Two guide rods and a ball screw need a support at their far end, on a base plate. Measure lengths back from the base's end, and sideways from the screw's axis, which lies 30 mm above the base.

The rods are 16 mm, at ±29, and true to length within 0.1 mm; their ends, tapped M5, lie 9 mm back. The screw carries a bearing, 15 mm across, from 15 to 10 mm back; it must float, as lengths of rods and screw may differ by up to 1 mm. The base has M5 clearance holes 7.5 mm back, at 30 to the front and 65 to the rear. A sensor sits on top, 60 mm above the base, on two M3 screws at ±11, 7.5 mm back.

Each rod brings up to 22 N down. The front one also takes 130 N along its length when the carriage hits a stop. 12 are built a year.

Rods and screw are already aligned at their other end, so this plate must follow them and not force them. The rods locate it: each enters a 16 mm seat, 6 mm deep, and is drawn in by an M5 screw from outside. The base screws have 0.25 mm of clearance all round, more than the rods' 0.1 mm in length, so they can be tightened last, wherever the plate has settled along the base. In height the foot decides: the seats must lie as high above it as at the other end, within 0.05 mm. Drawing the rods down that far takes about 6 N each, which does no harm.

The bearing's seat is 6.5 mm deep for a 5 mm bearing. The spare 1.5 mm takes up the difference in lengths. Rod seats and bearing seat are bored in one set-up, because their spacing decides whether the carriage runs freely.

At 15 mm thick, 3.6 mm of metal remains between each rod's seat and its sunk screw head to take the 130 N. The plate is 60 mm high for the sensor and 130 mm wide, from 47 in front of the screw to 83 behind, which takes in both feet. Milled from 6061-T6 plate, it is anodised.

The model, in build123d:

```python
"""Tail end plate. The two rods locate it. It is screwed to them first, and then to the base with the carriage run up to it."""

from build123d import *

X, Y, Z = Vector(1, 0, 0), Vector(0, 1, 0), Vector(0, 0, 1)
SIDES = (-1, 1)


def grid(xs, ys, zs):
    return [(x, y, z) for x in xs for y in ys for z in zs]


def both(half, middle=0):
    return (middle - half, middle + half)


PITCH = {2.5: 0.45, 3: 0.5, 4: 0.7, 5: 0.8, 6: 1.0, 8: 1.25}
CLEAR = {2.5: 2.9, 3: 3.4, 4: 4.5, 5: 5.5, 6: 6.6, 8: 9.0}
COUNTERBORE = {3: (6, 3.2), 4: (7.5, 4.4), 5: (9.5, 5.4), 6: (11, 6.4)}
LEAD_IN = 0.4
BASE_Y = (-260, -70)
END_T, END_H, TAIL_END_W = 15, 60, 130
SHUTTLE_Y, SHUTTLE_H = -213, 30
END_FRONT = BASE_Y[0] - SHUTTLE_Y
TAIL_END_SCREWS = (-30, 65)
ROD_D, ROD_Y, ROD_SEAT = 16, both(29), 6
TAIL_END_ROOM = 1.5  # behind the floating bearing, for the lengths of screw and rods
EYE_PITCH = 22
BEARING_D = 15
BEARING_W = 5


def spot(point, way, along=None):
    return Location(Plane(origin=point, x_dir=along, z_dir=way))


def block(xs, ys, zs, mode=Mode.ADD):
    with Locations((sum(xs) / 2, sum(ys) / 2, sum(zs) / 2)):
        Box(abs(xs[1] - xs[0]), abs(ys[1] - ys[0]), abs(zs[1] - zs[0]), mode=mode)


def drill(points, way, d, depth):
    """Holes in a face that looks along way."""
    with Locations(*[spot(p, way) for p in points]):
        Cylinder(d / 2, depth, align=(Align.CENTER, Align.CENTER, Align.MAX), mode=Mode.SUBTRACT)


def bevel(points, way, d, width):
    with Locations(*[spot(p, way) for p in points]):
        Cone(d / 2, d / 2 + width, width, align=(Align.CENTER, Align.CENTER, Align.MAX), mode=Mode.SUBTRACT)


def seat(points, way, d, depth):
    drill(points, way, d, depth)
    bevel(points, way, d, LEAD_IN)


def tap(points, way, m, depth):
    """A blind thread, drilled three pitches deeper."""
    drill(points, way, m, depth)
    drill(points, way, m - PITCH[m], depth + 3 * PITCH[m])


def counterbore(points, way, m, depth, sink=None):
    drill(points, way, CLEAR[m], depth)
    drill(points, way, COUNTERBORE[m][0], sink or COUNTERBORE[m][1])


def pair(at, pitch, way):
    return [tuple(Vector(*at) + way * side * pitch / 2) for side in SIDES]


def on_foot(xs):
    return grid(xs, [-SHUTTLE_H], [-END_T / 2])


def end_plate(width, feet):
    """The origin lies on the ball screw's axis, in the plate's outer face, which is flush with the base's end. x runs to the rear, y up and z outward, so lengths back are negative."""
    block((END_FRONT, END_FRONT + width), (-SHUTTLE_H, END_H - SHUTTLE_H), (-END_T, 0))
    tap(on_foot(feet), -Y, 5, 12)


def rod_seats(outer, inner, way):
    counterbore(grid(ROD_Y, [0], [outer]), way, 5, END_T)
    seat(grid(ROD_Y, [0], [inner]), -way, ROD_D, ROD_SEAT)


with BuildPart() as part:
    end_plate(TAIL_END_W, TAIL_END_SCREWS)
    rod_seats(0, -END_T, Z)
    seat([(0, 0, -END_T)], -Z, BEARING_D, BEARING_W + TAIL_END_ROOM)
    tap(pair((0, END_H - SHUTTLE_H, -END_T / 2), EYE_PITCH, X), Y, 3, 6)

result = part.part
```
